Hold a NEMA 23 motor upright, shaft upward, over a steel base plate.

Datum: the plate's top face and the motor's axis. The motor's mounting face must be 49.8 mm above the plate. The motor is 45 mm long and hangs below that face: a flange 57 mm square and 5 thick, then a round body 57 mm across, which leaves the flange's corners open from below. It has a 38.1 mm pilot, 1.6 high, and four 5 mm holes on a 47.14 mm square; its M4 screws go in from below. The base plate has M4 threads at x = ±53, y = ±20, reached from above.

A counterweight of 35.5 mm radius turns 6.5 mm above the motor's face. Stay 2 mm clear of it. The shaft is pulled sideways by 90 N, 28.5 mm above the face, in a direction that turns with it. Every tenth of a millimetre of sway is lost from the 1.5 mm radius of the machine's orbit. Volume is 1,000 a year, with no budget for a press tool.

A bridge in bent sheet suits this: a flat top, two legs and two feet turned outward, so a screwdriver reaches the foot screws past the motor. It is laser cut and bent from DC01 steel, then zinc plated.

Thickness comes from sway. The legs are 62 mm wide and about 50 high. In 2.5 mm sheet, with their ends held square, the pair gives about 3,200 N/mm, so 90 N moves the top sideways by 0.03 mm, before any tilt. In 1.5 mm sheet it would be 0.13 mm, which the orbit would show.

The top has a 38.5 mm hole for the pilot and four 5.4 mm holes for M4 clinch nuts, since the screws come from below. Sheet and nuts together stand 4.5 mm high, which leaves the 2 mm under the counterweight. The legs are 71 mm apart inside, 7 mm clear of the motor on each side. The feet are 22 mm long, with 4.5 mm holes, which gives the brake enough flange to hold.

The model, in build123d:

```python
"""Motor bracket."""

from build123d import *

CLEAR_4 = 4.5
CLINCH_4 = 5.4
AXIS = [(0, 0)]
CHASSIS_T = 1.2
BASE_Z = 12
FLOOR_Z = BASE_Z + CHASSIS_T
BALLAST_T = 6
BALLAST_WAIST = 62
BALLAST_Z = FLOOR_Z + BALLAST_T
MOTOR_Z = 69
MOTOR_BOLTS = 47.14
MOTOR_SCREWS, PILOT_HOLE = [(x * MOTOR_BOLTS / 2, y * MOTOR_BOLTS / 2) for x in (-1, 1) for y in (-1, 1)], 38.5
BRACKET_T, BRACKET_R, BRACKET_X, BRACKET_FOOT = 2.5, 2.5, 38, 22
BRACKET_SCREWS = [(side * (BRACKET_X + BRACKET_FOOT - 7), y) for side in (-1, 1) for y in (-20, 20)]


def folded(points, radii, thickness):
    """The section of a bent sheet, from the corners of its middle line and the inside radii."""
    with BuildSketch(mode=Mode.PRIVATE) as section:
        with BuildLine():
            FilletPolyline(*points, radius=[r + thickness / 2 for r in radii])
        trace(line_width=thickness)
    return section.sketch


def holes(*groups):
    """Circles from pairs of a diameter and its places."""
    with BuildSketch(mode=Mode.PRIVATE) as circles:
        for d, places in groups:
            with Locations(*places):
                Circle(d / 2)
    return circles.sketch


half = BRACKET_T / 2
x, toe, top = BRACKET_X - half, BRACKET_X + BRACKET_FOOT, MOTOR_Z - BALLAST_Z + half
with BuildPart() as bracket:
    with BuildSketch(Plane.XZ):
        add(folded([(-toe, half), (-x, half), (-x, top), (x, top), (x, half), (toe, half)], [BRACKET_R] * 4, BRACKET_T))
    extrude(amount=BALLAST_WAIST / 2, both=True)
    extrude(holes((CLEAR_4, BRACKET_SCREWS), (CLINCH_4, MOTOR_SCREWS), (PILOT_HOLE, AXIS)), MOTOR_Z, mode=Mode.SUBTRACT)

result = bracket.part
```
